Background: a 38 mm strap crosses the top of a patient's shoe and holds it in the foot of a walking exoskeleton.

- Spread the strap's pressure over the instep; strap tension is up to 100 N.
- The strap's inner face runs up one side, round a 50 mm radius through 90 degrees, straight for 22 mm, and round a second 50 mm radius down the other side. The pad lies against that face.
- Cover both bends and the straight.
- Stay soft at the edges against shoe tongue and laces.
- Come off the strap for cleaning and go back without tools.
- Serve either foot.
- 120 a year, with no moulds.

Pressure under a band round a curve is tension over radius times width. Without a pad the strap would be drawn down to the shoe, at the 44 mm radius of the pad's inner face, and give 100 / (44 × 38) = 0.060 N/mm². I make the pad 76 mm wide, twice the strap, which would bring it down to 100 / (44 × 76) = 0.030 at the foam's inner face, if the foam spread the load fully. Soft foam 6 mm thick doesn't: it carries load sideways by about its own thickness, so some 38 + 2 × 6 = 50 mm bears on the foot, at 100 / (44 × 50) = 0.045. The pad therefore takes only about 24% off the bare strap's pressure, and as drawn it misses the first need. It also puts 19 mm of soft edge on each side of the webbing.

To spread the load, the pad must get a stiffener, which isn't drawn yet: a 2 mm polypropylene sheet, 64 mm wide, bent warm over a form and glued to the foam's outer face, with the hook-and-loop tape on the sheet. It ends 6 mm short of the foam all round, so the edges stay soft and the foam can carry the load that last 6 mm; the pressure then comes down to about 0.030. The 19 mm beyond the webbing bend the sheet with 0.030 × 19² / 2 = 5.4 N mm per mm of its length, which is 6 × 5.4 / 2² = 8 N/mm² against some 30 at yield. The strap is let out by about 6 mm at its buckle.

The material is 6 mm foam with a fabric face, held on by hook-and-loop tape so that it peels off. The outer face follows the strap's 50 mm radius, so the inner bends are 44 mm. Along the middle of the foam the length is 2 × 47 × π/2 + 22 = 170 mm.

It is cut flat on the laser as a plain rectangle and set over a form. It has no holes and is symmetrical, so one piece fits both feet.

The part in FreeCAD (millimetres):

```python
"""Instep pad.

The origin is where the first bend starts, in the middle of the foam's thickness and width: the strap's inner face lies at Y = -3.
X runs up the side of the foot, Y across to its other side and Z across the pad's width.
"""

import FreeCAD as App
import Part
from FreeCAD import Vector

CUFF_PAD = 6
FOOT_HALF = 59
INSTEP_R = 50
INSTEP_BOSS = 4
INSTEP_TOP = 2 * (FOOT_HALF - INSTEP_R) + INSTEP_BOSS

t, width = CUFF_PAD, 76
inner = INSTEP_R - t
z = -width / 2
y1 = INSTEP_R - t / 2  # the bends' centres
y2 = y1 + INSTEP_TOP
first, second, up = Vector(0, y1, z), Vector(0, y2, z), Vector(0, 0, 1)

profile = Part.Wire([
    Part.makeCircle(INSTEP_R, first, up, -90, 0),
    Part.makeLine(Vector(INSTEP_R, y1, z), Vector(INSTEP_R, y2, z)),
    Part.makeCircle(INSTEP_R, second, up, 0, 90),
    Part.makeLine(Vector(0, y2 + INSTEP_R, z), Vector(0, y2 + inner, z)),
    Part.makeCircle(inner, second, up, 0, 90),
    Part.makeLine(Vector(inner, y2, z), Vector(inner, y1, z)),
    Part.makeCircle(inner, first, up, -90, 0),
    Part.makeLine(Vector(0, y1 - inner, z), Vector(0, y1 - INSTEP_R, z)),
])

result = Part.Face(profile).extrude(Vector(0, 0, width))
Part.show(result)
```
